It closes the rear of a drone's slide-on battery case; 120 a year, outdoors. Datum: case underside z = 0, centreline x = 0, rear edge y = 0, aft positive, mm.

The case is 65 wide and 85 high, 0.8 narrower on each side below z = 27. Inside it is 59.8 wide, from z = 7.5 to 82.4. M3 countersunk screws come through its sides at y = −7, z = 46 and 72. Its floor is cut away for x ±21.2 over the last 10.2.

The cell pack, with its protection board, ends at y = −31.5 and must be held forward against foam. The plug's body is 25 x 14 x 12 long and its nose 21 x 10, centred at z = 17, with its shoulder at y = 1.5. Plugging takes 50 N.

The case slides over a T-rail, with a 24 neck and a 32 head between z = 2.5 and 5.5. This part meets the rail first. A dock stands at y = 3.5.

One piece has to close, plug, guide and push, with undercuts in several directions. At 120 a year that suits PA12 printed from powder, with no tool to pay for.

The outer wall is 3 mm thick, follows the case's section and stays 0.5 mm off the dock. A rim reaches 12 mm into the case with 0.2 mm of play. Its 6 mm thick sides have four 4 mm holes for threaded inserts, in line with the case's screws.

Two arms reach 31.5 mm forward to the protection board's edges and keep the foam squeezed. Between them the rim is hollow above the plug.

The plug is bonded into a close pocket. Its shoulder bears on 1.5 mm of wall, which takes the pull when the battery comes off. The nose passes through a 21.3 x 10.3 mm opening.

Under the rim, a foot 42 mm wide fills the gap in the case's floor. Its T groove opens by 2.5 mm on each side over 13 mm, so the battery finds the rail without aiming.

The part in build123d (millimetres):

```python
"""Battery lid."""

from functools import cache
from build123d import *

INSERT_D = 4
BOND = 0.3
RAIL_NECK = 24
RAIL_HEAD = 32
RAIL_NECK_H = 4.5
RAIL_H = 7.5
BOX_PLAY = 0.3
MODULE_GAP = 2
SLOT_LIP, SLOT_DEPTH = RAIL_NECK_H - MODULE_GAP, RAIL_H - MODULE_GAP
BOX_SLOT = (RAIL_NECK / 2 + BOX_PLAY, RAIL_HEAD / 2 + BOX_PLAY, SLOT_LIP - BOX_PLAY, SLOT_DEPTH)
FUNNEL_L, FUNNEL_FLARE, FUNNEL_LIP = 13, 2.5, 0.8  # a groove's mouth finds the rail
BOX_W = 65
BOX_L = 204
BOX_H = 85
BOX_R = 1
BOX_WALL = 2.6
BOX_FLOOR = 2
BOX_STEP_Z = 27
BOX_STEP = 0.8
LID_T = 3
CASE_L, HUMP_Z = BOX_L - LID_T, SLOT_DEPTH + BOX_FLOOR
LID_FOOT_X = 21
LID_LIP, LID_SCREW_Y, LID_SCREW_ZS = 12, 194, (46, 72)
PACK_Y = 21.5
PACK_SIZE = (59.2, 140, 74.4)
BMS_T = 8
PACK_END = PACK_Y + PACK_SIZE[1] + BMS_T
PLUG_Z = 17
PLUG_NOSE = (21, 10, 9)
PLUG_BODY = (25, 14, 12)
PLUG_SEAT = CASE_L + LID_T / 2
UNDER = (Align.CENTER, Align.CENTER, Align.MAX)
X, Y, Z = Vector(1, 0, 0), Vector(0, 1, 0), Vector(0, 0, 1)


def facing(point, way=Z):
    """A place at point whose z axis looks along way."""
    return Plane(tuple(point), z_dir=way).location


def holes(places, d, depth):
    """Holes that go in against each place's z axis."""
    with Locations(*places):
        Cylinder(d / 2, depth, align=UNDER, mode=Mode.SUBTRACT)


def slab(xs, ys, zs, mode=Mode.ADD):
    with Locations((sum(xs) / 2, sum(ys) / 2, sum(zs) / 2)):
        Box(*(abs(b - a) for a, b in (xs, ys, zs)), mode=mode)


def both(half):
    return -half, half


def outline(points, radius=0):
    """A polygon with rounded corners."""
    turning = sum(a[0] * b[1] - b[0] * a[1] for a, b in zip(points, [*points[1:], points[0]]))
    with BuildSketch() as sketch:
        Polygon(*(points if turning > 0 else points[::-1]), align=None)
        if radius:
            fillet(sketch.vertices(), radius)
    return sketch.sketch


def mirrored(half):
    """The whole of an outline that is symmetric about the y axis."""
    return [*half, *((-x, y) for x, y in reversed(half))]


def across(sketch, y0, y1, mode=Mode.ADD):
    """Extrudes a side view (x, z) from y0 to y1."""
    extrude(Plane.XZ.offset(-y0) * sketch, y1 - y0, dir=Y, mode=mode)


def rounded(w, h, r, at=(0, 0)):
    with BuildSketch() as sketch:
        with Locations(at):
            RectangleRounded(w, h, r)
    return sketch.sketch


def flared(narrow, y0, wide, y1):
    """Cuts a funnel between two side views (x, z)."""
    loft([Plane.XZ.offset(-y0) * narrow, Plane.XZ.offset(-y1) * wide], ruled=True, mode=Mode.SUBTRACT)


def rail_groove(neck, head, lip, depth):
    """The groove of a module, seen along y, with z from the face that looks at the airframe."""
    return outline(mirrored([(neck, -MODULE_GAP), (neck, lip), (head, lip), (head, depth)]))


def rail_mouth(neck, head, lip, depth):
    return rail_groove(neck + FUNNEL_FLARE, head + FUNNEL_FLARE, FUNNEL_LIP, depth + FUNNEL_FLARE)


def box_section():
    half = BOX_W / 2
    with BuildSketch() as sketch:
        add(outline(mirrored([(half - BOX_STEP, 0), (half - BOX_STEP, BOX_STEP_Z - BOX_STEP), (half, BOX_STEP_Z), (half, BOX_H)])))
        fillet(sketch.vertices().group_by(Axis.Y)[-1], BOX_R)
    return sketch.sketch


LID_SCREWS = [facing((a * BOX_W / 2, LID_SCREW_Y, z), a * X) for a in (1, -1) for z in LID_SCREW_ZS]


@cache
def make_battery_lid():
    """It closes the case's rear end, carries the plug and the groove's mouth, and presses the pack forward.

    Here y runs aft from the case's front face, so the case's rear edge, the brief's y = 0, lies at y = 201.
    """
    half, top, (w, h, length) = BOX_W / 2 - BOX_WALL - 0.2, BOX_H - BOX_WALL - 0.2, PLUG_BODY
    with BuildPart() as lid:
        across(box_section(), CASE_L, BOX_L)
        slab(both(half), (CASE_L - LID_LIP, CASE_L), (HUMP_Z + 0.2, top))
        slab(both(half - 6), (CASE_L - LID_LIP, CASE_L), (PLUG_Z + h / 2 + 2, top - 2), Mode.SUBTRACT)
        for a in (1, -1):
            slab((a * (half - 3), a * half), (PACK_END, CASE_L), (LID_SCREW_ZS[0] + 5, LID_SCREW_ZS[1] - 5))
        slab(both((w + BOND) / 2), (CASE_L - LID_LIP, PLUG_SEAT), (PLUG_Z - (h + BOND) / 2, PLUG_Z + (h + BOND) / 2), Mode.SUBTRACT)
        across(rounded(PLUG_NOSE[0] + BOND, PLUG_NOSE[1] + BOND, 2, (0, PLUG_Z)), CASE_L, BOX_L, Mode.SUBTRACT)
        slab(both(LID_FOOT_X), (BOX_L - FUNNEL_L, CASE_L), (0, HUMP_Z + 0.2))
        flared(rail_groove(*BOX_SLOT), BOX_L - FUNNEL_L, rail_mouth(*BOX_SLOT), BOX_L)
        holes([p * Pos(0, 0, half - BOX_W / 2) for p in LID_SCREWS], INSERT_D, 6)
    return lid.part


result = make_battery_lid()
```
